This part carries the three swinging blades of a robotic mower and spins at 2300 rpm, either way, just above the grass.

Datum: the cutter's axis, and the hub's lower face at z = 0.
- Hub: face 40 mm across, spigot 14 x 2.5 mm below it, three M4 threads at radius 14.5, at 60°, 180° and 300°.
- Blade pivots: radius 84, at 0°, 120° and 240°. At each, an M4 screw from below clamps a 9 mm washer whose upper face is at z = -6.2; the screw's tip reaches z = 0. Blades are changed many times.
- Blades sweep 220 mm, with their upper face at z = -7.3.
- Fixed shield above: z = 5.6 at radius 78, falling to -0.1 at radius 108.
- Pull per blade: 16 N running, 200 N when it strikes a root.
- Grass must slide off underneath.
- 30,000 a year.

The hub's face is 6 mm above the washers, so the disc is a shallow dish: flat at the hub, a cone out to radius 56, then a flat web to radius 94. That leaves 16 mm of blade outside it. The underside is smooth, and the six ribs are on top, where grass doesn't drag on them.

Glass-filled nylon is tough enough for root strikes and light to spin up and brake. The web is 2.8 mm thick, and a rim 2.2 mm wide stiffens its edge.

A thread cut in plastic wouldn't last many blade changes. Each 12.6 mm boss therefore has a headed brass M4 insert moulded in. The head lies on top, so the screw pulls it against the plastic and can't draw it out. The washer sits in a recess and bears on the brass, not on nylon that creeps. The bosses end 1 mm above the hub's face, about 2 mm under the shield.

The part in CadQuery (millimetres):

```python
"""Disc. Z is the cutter's axis; the hub's lower face, the brief's z = 0, lies at z = 68 here."""

import math
import cadquery as cq

CUT_D = 220
CUT_Z = 60
BLADE = (35, 18, 0.7)
BLADE_EYE = 9
PIVOT_R = CUT_D / 2 - BLADE[0] + BLADE_EYE
HUB_FACE = 68
HUB_SCREW_R = 14.5

INSERT_SECTION = [(r, CUT_Z + z) for r, z in ((2, 1.8), (3.15, 1.8), (3.15, 7.8), (4.2, 7.8), (4.2, 9), (2, 9))]


def make_blade_insert():
    return turned(*INSERT_SECTION)


def turned(*section):
    """A section (radius, z) revolved about Z."""
    return cq.Workplane("XZ").polyline(section).close().revolve(360, (0, 0), (0, 1))


def at_pivots(body):
    return cq.Workplane("XY").polarArray(PIVOT_R, 0, 360, 3).eachpoint(lambda loc: body.val().moved(loc))


z = CUT_Z + 1
disc = turned((7.05, HUB_FACE - 3), (44, HUB_FACE - 3), (56, z + 0.5), (94, z + 0.5), (94, z + 2.8), (93.9, z + 5), (91.8, z + 5), (91.6, z + 3.3), (56.5, z + 3.3),
              (44.5, HUB_FACE), (7.05, HUB_FACE))

# pivot bosses, widest at z + 2 and drafted both ways
slope = math.tan(math.radians(0.6))
boss = turned((0, z + 0.2), (12.6 / 2 - 1.8 * slope, z + 0.2), (12.6 / 2, z + 2), (12.6 / 2 - 6 * slope, z + 8), (0, z + 8))
disc = disc.union(at_pivots(boss))

# ribs, kept clear of the hollow under the hub
rib = (
    cq.Workplane("XY", origin=(61, 0, z + 2.5))
    .rect(38, 2)
    .extrude(HUB_FACE - 0.3 - (z + 2.5), taper=1)
    .cut(turned((0, 50), (56, 50), (56, z + 1.5), (44, HUB_FACE - 2), (0, HUB_FACE - 2)))
)
for k in range(6):
    disc = disc.union(rib.rotate((0, 0, 0), (0, 0, 1), 60 * k))

# pivot bores with their inserts' seats, and the hub's screw holes
base = cq.Workplane("XY", origin=(0, 0, z))
for d, height in ((5, 8), (9.2, 0.9)):
    disc = disc.cut(base.polarArray(PIVOT_R, 0, 360, 3).circle(d / 2).extrude(height))
disc = disc.cut(at_pivots(make_blade_insert()))
disc = disc.cut(base.polarArray(HUB_SCREW_R, 60, 360, 3).circle(4.5 / 2).extrude(HUB_FACE - z))

result = disc
```
